Design a bung that closes the drain opening of a sealed float on a lake vehicle. The owner opens and closes it by hand, with wet fingers and no tool.

It screws into a PVC socket with an M12 × 1.75 thread, 26.5 mm long and open at the back. The socket's flat front face, 33 mm across with a 2 mm edge radius, is the datum. An EPDM washer seals between that face and the bung: 18 mm outside, 9.4 mm bore, 1.5 mm thick, squeezed to 1.2 mm. It should stay on the bung when that is out.

A 2.2 mm cord will tie the bung to the vehicle. Keep it within 15 mm ahead of the datum.

Outside pressure is 1 bar at most, in fresh water. We build 50 vehicles a year with one bung each.

Wet fingers and a plastic thread decide this part. I turn it from acetal, which takes up little water and slides on PVC without binding.

The head is 18 mm across, to cover the washer, and its rim is 3 mm thick. Ahead of the rim, two flats leave a tab 4 mm thick and 7 mm high across the full head, which thumb and finger can turn. Its corners are rounded to 4 mm. A 3 mm eye through the tab takes the 2.2 mm cord. The head ends 11.2 mm ahead of the socket's face.

Under the head, a neck of 9.4 mm runs for 3 mm. The washer stretches over the thread and settles there, so it stays centred and isn't lost. The neck also keeps the thread's run-out clear of the head, which can then close fully on the rubber.

The shank is 28 mm long, which engages about 24 mm of the socket's thread, and has a 1 mm chamfer to help it start. At 1 bar the water pushes the head inward with 25 N, onto its washer.

CAD program (FreeCAD, mm):

```python
"""Bung. z = 0 is the head's underside, 1.2 mm ahead of the socket's front face when the bung is closed; z runs into the socket."""

import math

import FreeCAD as App
import Part
from FreeCAD import Vector

BUNG_THREAD = 12
BUNG_SHANK = 28
BUNG_RELIEF_D = 9.4
BUNG_RELIEF = 3
BUNG_HEAD_D, BUNG_HEAD, BUNG_TAB, BUNG_TAB_THICK, BUNG_EYE_D = 18, 3, 7, 4, 3
BUNG_ROUND = 4


def half_section(*points, arc):
    """A section to revolve, through (radius, height) points; arc gives the middle of the arc from the last point to the first."""
    corners = [Vector(x, 0, z) for x, z in points]
    rounding = Part.Arc(corners[-1], Vector(arc[0], 0, arc[1]), corners[0]).toShape()
    return Part.Face(Part.Wire(Part.makePolygon(corners).Edges + [rounding]))


r, neck, head, top = BUNG_THREAD / 2, BUNG_RELIEF_D / 2, BUNG_HEAD_D / 2, -BUNG_HEAD - BUNG_TAB
inset = BUNG_ROUND * (1 - math.sqrt(0.5))
bung = half_section(
    (head, top + BUNG_ROUND), (head, 0), (neck, 0), (neck, BUNG_RELIEF), (r, BUNG_RELIEF),
    (r, BUNG_SHANK - 1), (r - 1, BUNG_SHANK), (0, BUNG_SHANK), (0, top), (head - BUNG_ROUND, top),
    arc=(head - inset, top + inset),
).revolve(Vector(0, 0, 0), Vector(0, 0, 1), 360)

for x in (BUNG_TAB_THICK / 2, -BUNG_TAB_THICK / 2 - BUNG_HEAD_D):
    bung = bung.cut(Part.makeBox(BUNG_HEAD_D, BUNG_HEAD_D, BUNG_TAB, Vector(x, -head, top)))

eye = Part.makeCylinder(BUNG_EYE_D / 2, BUNG_HEAD_D, Vector(-head, 0, top + BUNG_TAB / 2), Vector(1, 0, 0))
bung = bung.cut(eye)

result = bung
Part.show(result)
```
